A cover for the electronics and camera of a small racing quadcopter. Datum: top face of the arms, h upwards; x forward from the centre, y left.

- Rear posts: 3.5 mm across, M2, tops at h 11.6, at (-26, ±6)
- Camera pivot at x 29.3, h 16. A bracket's ears stand beside it with outer faces at y ±10.6 and round tops of 2.5 mm radius; M2 side screws go through cover and ears into the camera
- The lens looks forward, from level to at least 40 degrees up
- Boards: up to 26 mm wide at h 10 and 25 mm at h 18; a receiver 17 mm wide reaches h 22.5
- A capacitor stands outside, from y 18.6 at x -2.7
- USB plug, 10.6 x 8.5 mm, enters from the right near x 0, reaching almost h 13
- A 1.3 mm antenna leaves at the tail, near x -27
- The boards must be visible, and shed a few watts
- A hand presses down with 30 N; crashes
- 10,000 a year

Seeing the boards through a cover that takes crashes points to polycarbonate, moulded in one piece with smoked colour. The wall is 1.15 mm, with 1.5 degrees of draft on the flanks.

The shape is a teardrop about 78 mm long and just under 35 mm wide, which passes inside the capacitor. A window on the crown is raised by 0.6 mm, so it can be polished apart from the frosted flanks.

Four points carry the 30 N. Two bosses stand on the rear posts, with their screws sunk in pockets over 1 mm floors. In front, two cheeks ramp over the bracket's ears and stop on them with a saddle, so the screw holes line up by themselves. The side screws sit in 4.6 mm recesses. The crown between these points is to be tested.

The rim arches to h 13.4 amidships, over the USB plug, and air flows in beneath it. Three vents on each flank let heat out. The nose is open above a low chin for the tilting lens, and a 5.4 x 2 mm slot at the tail passes the antenna.

The part in FreeCAD (millimetres):

```python
"""Canopy."""

import math

import FreeCAD as App
import Part
from FreeCAD import Vector

SIDES = (1, -1)
M2_CLEAR = 2.2
OUTER_BOLT = (26, 6)
PLATE_T = 1.6
CANOPY_ROWS = [
    (-35.5, 5.5, 6.5, 2.4), (-34.3, 7, 9, 2.4), (-32.3, 8.8, 12, 2.6), (-29, 10.9, 15.3, 2.8), (-24, 13.2, 19.3, 3),
    (-19, 15.1, 22.6, 3.4), (-13, 16.9, 25.6, 3.9), (-6, 17.7, 27.7, 4.2), (1, 17.4, 28.7, 4.1), (8, 16.3, 29.3, 3.8),
    (15, 15.1, 29.6, 3.5), (22, 14.2, 29.5, 3.6), (28, 13.3, 28.9, 3.9), (33, 12.1, 27.2, 3.9), (37, 9.9, 23.7, 3.4),
    (40.5, 7.1, 18.3, 2.8), (43, 4.4, 11.5, 2.4), (44.2, 3, 6.5, 2.2)]
CANOPY_FOOT, CANOPY_WALL, CANOPY_DRAFT = 3, 1.15, 1.5
RIM = [(-60, 6), (-40, 8.2), (-24, 9.6), (-10, 12.7), (0, 13.4), (16, 11.8), (30, 9.5), (50, 6.5), (70, 4)]
WINDOW_TIP, WINDOW_RISE = 22, 0.6
WINDOW_EDGE = [(16, 6), (8, 6.7), (0, 6.8), (-8, 6.2), (-15, 4.8), (-22.8, 2)]
VENTS = [[(-0.8, 19), (3.8, 19), (7.8, 25), (-0.8, 24.6)], [(-9.8, 18.5), (-3.4, 18.5), (-3, 24.2), (-9.8, 23.2)],
         [(-17, 16.5), (-12.2, 17.8), (-12.2, 22.2), (-18.6, 19.5)]]
NOSE_OPENING = [(30.5, 34), (32.6, 16.5), (37.5, 11.8), (52, 9.5), (52, 34)]
TAIL_SLOT_X, TAIL_SLOT_L, TAIL_SLOT_W = -27.2, 5.4, 2
POCKET_D, POCKET_FLOOR, RECESS_D = 5, 1, 4.6
STANDOFF_L = 10
BOSS_H = PLATE_T + STANDOFF_L
PIVOT_X = 29.3
PIVOT_H = 16
EAR_Y = 10.6
EAR_R = 2.5
EAR_DRAFT = 0.5
SEAT_PLAY = 0.05
CHEEK_L, CHEEK_T, CHEEK_PLAY, CHEEK_LEAD, SADDLE_Y, SADDLE_RISE = 5.6, 1, 0.2, 1, 9.7, 1.7
CAMERA_SCREW_Y = EAR_Y + CHEEK_PLAY + CHEEK_T
MOUNT_TIP = 47.5


def polar(r, degrees):
    return r * math.cos(math.radians(degrees)), r * math.sin(math.radians(degrees))


STANDOFFS = [(-OUTER_BOLT[0], side * OUTER_BOLT[1]) for side in SIDES]


def line(start, end):
    return Part.LineSegment(start, end).toShape()


def spline(points):
    curve = Part.BSplineCurve()
    curve.interpolate(points)
    return curve.toShape()


def rounded(corners, y):
    """An upright face at y through corners (x, z, radius)."""
    points = [Vector(x, y, z) for x, z, radius in corners]
    bends = []
    for k, (x, z, radius) in enumerate(corners):
        point = points[k]
        back = (points[k - 1] - point).normalize()
        ahead = (points[(k + 1) % len(points)] - point).normalize()
        half = back.getAngle(ahead) / 2
        reach = radius / math.tan(half)
        middle = point + (back + ahead).normalize() * (radius / math.sin(half) - radius)
        bends.append((point + back * reach, middle, point + ahead * reach))
    edges = []
    for k, (start, middle, end) in enumerate(bends):
        edges.append(line(bends[k - 1][2], start))
        if corners[k][2]:
            edges.append(Part.Arc(start, middle, end).toShape())
    return Part.Face(Part.Wire(edges))


def slot(start, end, radius):
    """A level slot outline around two centres."""
    along = (end - start).normalize() * radius
    across = Vector(-along.y, along.x, 0)
    return Part.Wire([
        line(start - across, end - across),
        Part.Arc(end - across, end + along, end + across).toShape(),
        line(end + across, start + across),
        Part.Arc(start + across, start - along, start - across).toShape()])


def canopy_section(x, half, crown, fullness):
    lean, points = math.tan(math.radians(CANOPY_DRAFT)), []
    for k in range(17):
        across, up = polar(1, 180 * k / 16)
        reach = (abs(across) ** fullness + abs(up) ** fullness) ** (-1 / fullness)
        rise = (crown - CANOPY_FOOT) * reach * abs(up)
        points.append(Vector(x, (half - rise * lean) * reach * across, CANOPY_FOOT + rise))
    curve = Part.BSplineCurve()
    curve.interpolate(Points=points, Parameters=[float(k) for k in range(17)])
    return Part.Wire([curve.toShape(), line(points[-1], points[0])])


def canopy_body(wall=0.0):
    """The teardrop, or the room that lies a wall's thickness inside it."""
    tail, nose = CANOPY_ROWS[0][0], CANOPY_ROWS[-1][0]
    rows = []
    for x, half, crown, fullness in CANOPY_ROWS:
        to_end = (2 * x - tail - nose) / (nose - tail)
        rows.append((x - 0.95 * wall * to_end ** 5, half - wall * (1 - 0.3 * to_end ** 8), crown - wall * (1 - 0.3 * to_end ** 8), fullness))
    return Part.makeLoft([canopy_section(*row) for row in rows], True, False, False, 8)


def under_rim():
    rim = [Vector(x, -50, z) for x, z in RIM]
    below = Part.makePolygon([rim[-1], Vector(RIM[-1][0], -50, -20), Vector(RIM[0][0], -50, -20), rim[0]])
    return Part.Face(Part.Wire([spline(rim)] + below.Edges)).extrude(Vector(0, 100, 0))


def window_prism(inset):
    edge = [(x, y - inset) for x, y in WINDOW_EDGE]
    edge[-1] = (edge[-1][0] + inset, edge[-1][1])
    left, right = [[Vector(x, side * y, BOSS_H) for x, y in edge] for side in SIDES]
    tip = Vector(WINDOW_TIP - 1.4 * inset, 0, BOSS_H)
    outline = Part.Wire([spline(left), line(left[-1], right[-1]), spline(right), line(right[0], tip), line(tip, left[0])])
    return Part.Face(outline).extrude(Vector(0, 0, 25))


def with_window(wall=0.0):
    """The teardrop with its raised, polished window, or the room that lies a wall's thickness inside them."""
    body = canopy_body(wall)
    window = window_prism(wall).common(body.translated(Vector(0, 0, WINDOW_RISE)))
    return window.fuse(body)


def canopy_skin():
    """The outside, less what is open from above: nose, tail slot and screw pockets."""
    skin = with_window()
    nose = rounded([(x, h, 4 if k in (1, 2) else 0) for k, (x, h) in enumerate(NOSE_OPENING)], -20)
    skin = skin.cut(nose.extrude(Vector(0, 40, 0)))
    reach = (TAIL_SLOT_L - TAIL_SLOT_W) / 2
    tail_slot = slot(Vector(TAIL_SLOT_X - reach, 0, BOSS_H), Vector(TAIL_SLOT_X + reach, 0, BOSS_H), TAIL_SLOT_W / 2)
    skin = skin.cut(Part.Face(tail_slot).extrude(Vector(0, 0, 12)))
    for x, y in STANDOFFS:
        floor = BOSS_H + POCKET_FLOOR
        skin = skin.cut(Part.makeCone(POCKET_D / 2 - 0.1, POCKET_D / 2 + 0.1, 10, Vector(x, y, floor)))
        skin = skin.cut(Part.makeCylinder(M2_CLEAR / 2, 3 * POCKET_FLOOR, Vector(x, y, floor - 1.5 * POCKET_FLOOR)))
    return skin


def canopy_cheek(side):
    lean, face, foot, top = math.tan(math.radians(EAR_DRAFT)), EAR_Y + CHEEK_PLAY, PIVOT_H - 4.5, PIVOT_H + 13
    outlines = []
    for z in (foot, top):
        grow = (z - foot) * lean
        dx, dy, y = CHEEK_L / 2 + grow, 3 + grow, side * (SADDLE_Y + 3)
        outlines.append(Part.makePolygon([
            Vector(PIVOT_X - dx, y - dy, z), Vector(PIVOT_X + dx, y - dy, z),
            Vector(PIVOT_X + dx, y + dy, z), Vector(PIVOT_X - dx, y + dy, z),
            Vector(PIVOT_X - dx, y - dy, z)]))
    cheek = Part.makeLoft(outlines, True, True)

    saddle = Part.makeBox(2 * CHEEK_L, 40, 10, Vector(PIVOT_X - CHEEK_L, -20, PIVOT_H + SADDLE_RISE - 10))
    saddle = saddle.fuse(Part.makeCylinder(EAR_R + SEAT_PLAY, 40, Vector(PIVOT_X, -20, PIVOT_H), Vector(0, 1, 0))).removeSplitter()
    ramp = [(0, foot - 1), (face + CHEEK_LEAD, foot - 1), (face + CHEEK_LEAD, foot), (face + 2 * lean, PIVOT_H - 2), (face - 4 * lean, PIVOT_H + 4), (0, PIVOT_H + 4)]
    points = [Vector(0, side * y, h) for y, h in ramp]
    ramp_prism = Part.Face(Part.makePolygon(points + points[:1])).extrude(Vector(MOUNT_TIP, 0, 0))
    return cheek.cut(saddle.common(ramp_prism))


def canopy_room():
    """The inside, less two bosses for the rear posts, and two cheeks that ramp onto the bracket's ears and stop on them with a saddle."""
    room = with_window(CANOPY_WALL)
    radius = (POCKET_D + 2 * CANOPY_WALL - 0.2) / 2
    for x, y in STANDOFFS:
        far = y + math.copysign(8, y)
        boss = Part.makeLoft([
            slot(Vector(x, y, BOSS_H), Vector(x, far, BOSS_H), radius),
            slot(Vector(x, y, BOSS_H + 12), Vector(x, far, BOSS_H + 12), radius + 12 * math.tan(math.radians(1)))], True, True)
        room = room.cut(boss)
    for side in SIDES:
        room = room.cut(canopy_cheek(side))
    return room


def canopy_side_openings(side):
    """Three vents, and the recess and hole of a camera screw."""
    out = Vector(0, side, 0)
    openings = [rounded([(x, h, 1.2) for x, h in vent], side * SADDLE_Y).extrude(out * 12) for vent in VENTS]
    openings.append(Part.makeCylinder(M2_CLEAR / 2, 3, Vector(PIVOT_X, side * SADDLE_Y, PIVOT_H), out))
    openings.append(Part.makeCylinder(RECESS_D / 2, 10, Vector(PIVOT_X, side * CAMERA_SCREW_Y, PIVOT_H), out))
    return openings


canopy = canopy_skin()
canopy = canopy.cut(under_rim())
canopy = canopy.cut(canopy_room())
for side in SIDES:
    for opening in canopy_side_openings(side):
        canopy = canopy.cut(opening)

result = canopy.removeSplitter()
Part.show(result)
```
